This gear is the middle of a ball differential in a model car: it takes the motor's drive and carries the balls round. Quantity is 1,000 a year.

- Pinion: 12 teeth, module 0.5, 20 degrees, profile shift +0.3, face 3.2 mm, axis 13.5 mm away. Reduction 3.5:1.
- The gear turns freely on a 7.9 mm spigot.
- Balls of 2 mm run on a 12.4 mm circle between two flat steel rings, 16 mm outside and 0.5 mm thick. The rings' facing sides are 2 mm apart, centred on the gear.
- Axle height is 13 mm, and nothing may come within 1.5 mm of the carpet.
- Along the axle, from the gear's middle plane, there is 2.3 mm of room on one side and 2.2 mm on the other.

It transmits up to 28 N mm, with a little grease and some dust.

The ratio fixes 42 teeth, shifted by -0.3 to suit the pinion. The tip radius is then 10.85 mm, inside the 11.5 mm that the carpet allows.

The teeth want width but the rings leave only 2 mm between them. So the toothed rim is 2.6 mm wide and the web 1.5 mm, which clears each ring by 0.25 mm. The rings sit in 17 mm recesses in the gear's sides.

Twelve 2.2 mm pockets hold the balls. That number leaves about 1 mm of plastic between neighbours, close to the 1.05 mm inside the pockets and the 1.2 mm under the teeth. Even walls suit injection moulding, and the recess corners have 0.4 mm radii.

I choose acetal because it slides well on the spigot and balls with little grease. The bore is 8.1 mm. At the pitch circle the tooth load is 28 / 10.5 = 2.7 N.

The part in FreeCAD (millimetres):

```python
"""Spur gear."""

import FreeCAD as App
import Part
from FreeCAD import Vector
from math import acos, cos, pi, radians, sin, tan

MOULD_R = 0.4
MODULE = 0.5
SPUR_TEETH = 42
SHIFT = 0.3
BACKLASH = 0.1
BALLS = 12
BALL_CIRCLE = 12.4
POCKET_D = 2.2
SPUR_W, SPUR_WEB, SPUR_RECESS_D, SPUR_BORE = 2.6, 1.5, 17, 8.1


def rod(d, start, end):
    """A cylinder on the z axis."""
    return Part.makeCylinder(d / 2, end - start, Vector(0, 0, start))


def gear_outline(teeth, shift):
    """20 degree involute teeth, the first one on +x."""
    pitch_r, pressure = MODULE * teeth / 2, radians(20)
    base, root, tip = pitch_r * cos(pressure), pitch_r + MODULE * (shift - 1.25), pitch_r + MODULE * (shift + 1)
    thick = MODULE * (pi / 2 + 2 * shift * tan(pressure)) - BACKLASH / 2

    def flank(r, tooth, side):
        roll = acos(min(base / r, 1))
        half = thick / (2 * pitch_r) + tan(pressure) - pressure - tan(roll) + roll
        angle = 2 * pi * (tooth % teeth) / teeth + side * half
        return Vector(r * cos(angle), r * sin(angle), 0)

    def spline(points):
        curve = Part.BSplineCurve()
        curve.interpolate(points)
        return curve.toShape()

    radii = [root, *[max(base, root) + (tip - max(base, root)) * k / 4 for k in range(1, 5)]]
    edges = []
    for k in range(teeth):
        edges += [
            spline([flank(r, k, -1) for r in radii]),
            Part.LineSegment(flank(tip, k, -1), flank(tip, k, 1)).toShape(),
            spline([flank(r, k, 1) for r in reversed(radii)]),
            Part.LineSegment(flank(root, k, 1), flank(root, k + 1, -1)).toShape(),
        ]
    return Part.Wire(edges)


gear = Part.Face(gear_outline(SPUR_TEETH, -SHIFT))
gear.translate(Vector(0, 0, -SPUR_W / 2))
gear = (
    gear.extrude(Vector(0, 0, SPUR_W))
    .cut(rod(SPUR_RECESS_D, SPUR_WEB / 2, SPUR_W))
    .cut(rod(SPUR_RECESS_D, -SPUR_W, -SPUR_WEB / 2))
)
recess_edges = [
    e
    for e in gear.Edges
    if isinstance(e.Curve, Part.Circle) and abs(e.Curve.Center.z) < SPUR_WEB / 2 + 0.01
]
gear = gear.makeFillet(MOULD_R, recess_edges)

pockets = []
for k in range(BALLS):
    angle = 2 * pi * k / BALLS
    center = Vector(BALL_CIRCLE / 2 * cos(angle), BALL_CIRCLE / 2 * sin(angle), -SPUR_W)
    pockets.append(Part.makeCylinder(POCKET_D / 2, 2 * SPUR_W, center))

result = gear.cut(rod(SPUR_BORE, -SPUR_W, SPUR_W)).cut(Part.makeCompound(pockets))
Part.show(result)
```
